A sprung arm that keeps a mower's drive belts tight swings on a pivot screw, and this part holds that screw below the 4 mm sheet of the engine's cradle. With the sheet's underside as datum, the screw's shoulder must seat 56.5 mm down; its M10 thread is 16 mm long, and the arm pulls sideways 5.5 mm below the seat with 265 N. A belt pulley's rim passes 38 mm from the pivot's axis, dust and engine vibration are constant, and 400 are wanted a year.

A length of round bar does the whole job: sawn to 56.5 mm, tapped M10 at one end and welded to the sheet at the other. S235 welds well and is cheap.

Strength hardly matters. At the weld the arm bends the post with 265 × 62 = 16.4 N m, which is 8 MPa in a 28 mm bar. The thin sheet is what needs care, and the wide foot spreads that moment over a 28 mm ring of weld. The same diameter leaves 9 mm of steel round the thread and a broad face for the screw's shoulder, and it stays 24 mm clear of the pulley.

The full thread is 20 mm deep, so that the screw seats on its shoulder and not on the bottom of the hole.

The model, in build123d:

```python
"""Jockey post, drawn upside down: its tapped end is z = 0, and the end on the sheet's underside is z = -56.5."""

from build123d import *

PITCHES = {3: 0.5, 4: 0.7, 5: 0.8, 6: 1, 8: 1.25, 10: 1.5, 12: 1.75, 16: 2}  # ISO 261 coarse threads
PLATE = 8
PIN_THREAD = 10
PIVOT_GAP = 1.5
BOSS_D = 28
CRADLE_T = 4
CRADLE_TOP = 380
CUTTER_BELT_Z = 334
JOCKEY_W = 28
UP = (Align.CENTER, Align.CENTER, Align.MIN)
DOWN = (Align.CENTER, Align.CENTER, Align.MAX)


def tap_hole(place, d, deep):
    """A blind tapped hole, down from place, with three pitches of core hole under it."""
    with Locations(place):
        Cylinder(d / 2, deep, align=DOWN, mode=Mode.SUBTRACT)
        Cylinder((d - PITCHES[d]) / 2, deep + 3 * PITCHES[d], align=DOWN, mode=Mode.SUBTRACT)


def rod(d, low, high, centre=(0, 0), mode=Mode.ADD):
    with Locations((*centre, low)):
        Cylinder(d / 2, high - low, align=UP, mode=mode)


PIN_TAP = 20
CRADLE_UNDER = CRADLE_TOP - CRADLE_T
JOCKEY_ARM_Z = CUTTER_BELT_Z - JOCKEY_W / 2 - 2 - PLATE / 2
POST_FOOT = JOCKEY_ARM_Z + PLATE / 2 + PIVOT_GAP

with BuildPart() as post:
    rod(BOSS_D, POST_FOOT - CRADLE_UNDER, 0)
    tap_hole(Pos(), PIN_THREAD, PIN_TAP)

result = post.part
```
